This is the bottom of a small driverless vehicle's welded chassis. Datum: middle of the drive axle in plan, x right, y rear. The underside is 28 mm above the floor.

- Joins two bulkheads (x = ±140 to ±143, tabs at y = ±112) and two cross walls (y = ±136 to ±139, tabs at x = ±100). Tabs are 20 × 3 mm.
- Carries a bumper ring, 644 × 570 mm outside, on 4.8 mm screws from below at (±30, ±306), (±226, ±256), (±255, ±92). Stay inside the ring.
- Clears 160 mm wheels at x = ±180 to ±220 and their 90 mm arm bosses at x = ±147 to ±167. Axis 80 mm above the floor, 8 mm travel each way.
- Clears casters at (±155, ±212) that sweep a 61 mm radius.
- Holds M6 rubber buffers at (±157, 66), 110 N each; a hex key passes at (±157, 84).
- Holds eight lights by M3 screws at (±91, ±304.3), (±205, ±273.7), (±239.7, ±240.7) and (±264.3, ±125.3), and a sensor by M4 at (±41, −215).
- Passes leads at (212, ±130) and (0, −168).
- 40 a year.

The plate ties four walls together and holds many screws, so I cut it by laser from S235, which welds to the walls. At 6 mm, the M6 buffer thread gets one diameter of steel, and M3 and M4 need no nuts.

The outline follows the bumper with four arcs, 632 × 556 mm, so the edge stays 6 to 7 mm inside the ring. The wheel cut-out is 76 mm to each side of the axle. With the wheel fully down, the tyre spans 70 mm to each side at the plate's top, which leaves over 5 mm. A narrower step, from x = 145 mm, clears the arm.

Caster holes are 128 mm: 64 mm radius against a sweep of 61. About 16 mm of plate remains between each hole and the front or rear edge. Tab slots have 0.2 mm of play and are 4 mm deep before play, so the sheets locate against the inner edge. Lead holes are 20 mm, for rubber bushes; the key holes are 12 mm.

CAD program (FreeCAD, mm):

```python
"""Floor plate."""

import math

import FreeCAD as App
import Part
from FreeCAD import Vector

SIDES = (-1, 1)  # left and right, or front and rear
CLEAR = {3: 3.4, 4: 4.5, 5: 5.5, 6: 6.6, 8: 9, 10: 11}  # ISO 273 clearance holes
FAR = 500  # reach of a cut that goes through everything
CORNER_SCREW = (226, 256)
BUMPER_SCREWS = [(30, 306), CORNER_SCREW, (255, 92)]
LIGHT_SCREWS = 118
LIGHTS = [(148, 289, -15), (252, 183, -78)]  # x, y and heading of the two lights in one quarter
PLATE_T = 6
FLOOR_PLAN = (316, 240, 266, 278)
WHEEL_NOTCHES = [(145, 50), (172, 76)]  # x and half length: for the arm and for the wheel
TAB_W, TAB_PLAY, FLOOR_SLOT = 20, 0.2, 4  # tabs and slots locate the sheets of each weldment; in the floor they lie against the inner edge
BULKHEAD_TAB_Y = 112
WALL_TAB_X = 100
BULKHEAD_X = 140
CROSS_Y = 136
CASTER_X, CASTER_Y, CASTER_HOLE = 155, 212, 128
SPRING_Y = 84
BUFFER_Y = 66
ARM_X = 147
ARM_T = 20
SPRING_X = ARM_X + ARM_T / 2
FLOOR_LEADS, FLOOR_LEAD_D = [(212, -130), (212, 130), (0, -168)], 20
MAGNET_SENSOR_W = 70
EAR = 12
MAGNET_SENSOR_AT = (0, -215)


def box_of(u0, u1, v0, v1, radius=0):
    """A cutter through the plate, with rounded upright edges if a radius is given."""
    box = Part.makeBox(abs(u1 - u0), abs(v1 - v0), PLATE_T + 2, Vector(min(u0, u1), min(v0, v1), -1))
    if radius:
        upright = [e for e in box.Edges if e.BoundBox.ZLength > PLATE_T]
        box = box.makeFillet(radius, upright)
    return box


def holes(points, d):
    return [Part.makeCylinder(d / 2, PLATE_T + 2, Vector(x, y, -1)) for x, y in points]


def slot(x, y, length, width):
    """The slot of a tab, with play all round."""
    u, v = length / 2 + TAB_PLAY, width / 2 + TAB_PLAY
    return box_of(x - u, x + u, y - v, y + v)


def quarters(points):
    """The points of one quarter, repeated in all four."""
    return [(a * x, b * y) for a in SIDES for b in SIDES for x, y in points]


def outline_of(nose, front_x, front_y, flank, corner):
    """The outline of the base: four arcs that meet in rounded corners."""
    rise, bulge = nose - front_y, flank - front_x
    nose_r = (front_x**2 + rise**2) / (2 * rise)
    flank_r = (front_y**2 + bulge**2) / (2 * bulge)
    nose_c = Vector(0, nose - nose_r, 0)
    flank_c = Vector(flank - flank_r, 0, 0)

    # the centre of the corner arc, which touches both large arcs from inside
    between = flank_c - nose_c
    gap = between.Length
    along = ((nose_r - corner)**2 - (flank_r - corner)**2 + gap**2) / (2 * gap)
    off = math.sqrt((nose_r - corner)**2 - along**2)
    ux, uy = between.x / gap, between.y / gap
    centre = nose_c + Vector(along * ux + off * uy, along * uy - off * ux, 0)

    to_nose = (centre - nose_c).normalize()
    to_flank = (centre - flank_c).normalize()
    a = centre + to_nose * corner
    b = centre + to_flank * corner
    m = centre + (to_nose + to_flank).normalize() * corner

    def at(p, sx, sy):
        return Vector(sx * p.x, sy * p.y, 0)

    arcs = [
        (at(a, -1, -1), Vector(0, -nose, 0), at(a, 1, -1)),
        (at(a, 1, -1), at(m, 1, -1), at(b, 1, -1)),
        (at(b, 1, -1), Vector(flank, 0, 0), at(b, 1, 1)),
        (at(b, 1, 1), at(m, 1, 1), at(a, 1, 1)),
        (at(a, 1, 1), Vector(0, nose, 0), at(a, -1, 1)),
        (at(a, -1, 1), at(m, -1, 1), at(b, -1, 1)),
        (at(b, -1, 1), Vector(-flank, 0, 0), at(b, -1, -1)),
        (at(b, -1, -1), at(m, -1, -1), at(a, -1, -1)),
    ]
    return Part.Face(Part.Wire([Part.Arc(*points).toShape() for points in arcs]))


def light_screws():
    """The screws of the two lights in one quarter."""
    points = []
    for x, y, heading in LIGHTS:
        turn = math.radians(heading)
        for s in SIDES:
            reach = s * LIGHT_SCREWS / 2
            points.append((x + reach * math.cos(turn), y + reach * math.sin(turn)))
    return points


plate = outline_of(*FLOOR_PLAN, corner=12).extrude(Vector(0, 0, PLATE_T))

for s in SIDES:
    for x, y in WHEEL_NOTCHES:
        plate = plate.cut(box_of(s * x, s * FAR, -y, y, 6))

cutters = []
for x, y in quarters([(BULKHEAD_X + FLOOR_SLOT / 2, BULKHEAD_TAB_Y)]):
    cutters.append(slot(x, y, FLOOR_SLOT, TAB_W))
for x, y in quarters([(WALL_TAB_X, CROSS_Y + FLOOR_SLOT / 2)]):
    cutters.append(slot(x, y, TAB_W, FLOOR_SLOT))
cutters += holes(quarters([(CASTER_X, CASTER_Y)]), CASTER_HOLE)
cutters += holes(FLOOR_LEADS, FLOOR_LEAD_D)
cutters += holes([(s * SPRING_X, SPRING_Y) for s in SIDES], 12)  # for the key
cutters += holes(quarters(BUMPER_SCREWS), CLEAR[5])
cutters += holes(quarters(light_screws()), 3)
cutters += holes([(MAGNET_SENSOR_AT[0] + s * (MAGNET_SENSOR_W + EAR) / 2, MAGNET_SENSOR_AT[1]) for s in SIDES], 4)
cutters += holes([(s * SPRING_X, BUFFER_Y) for s in SIDES], 6)

result = plate.cut(cutters).removeSplitter()
Part.show(result)
```
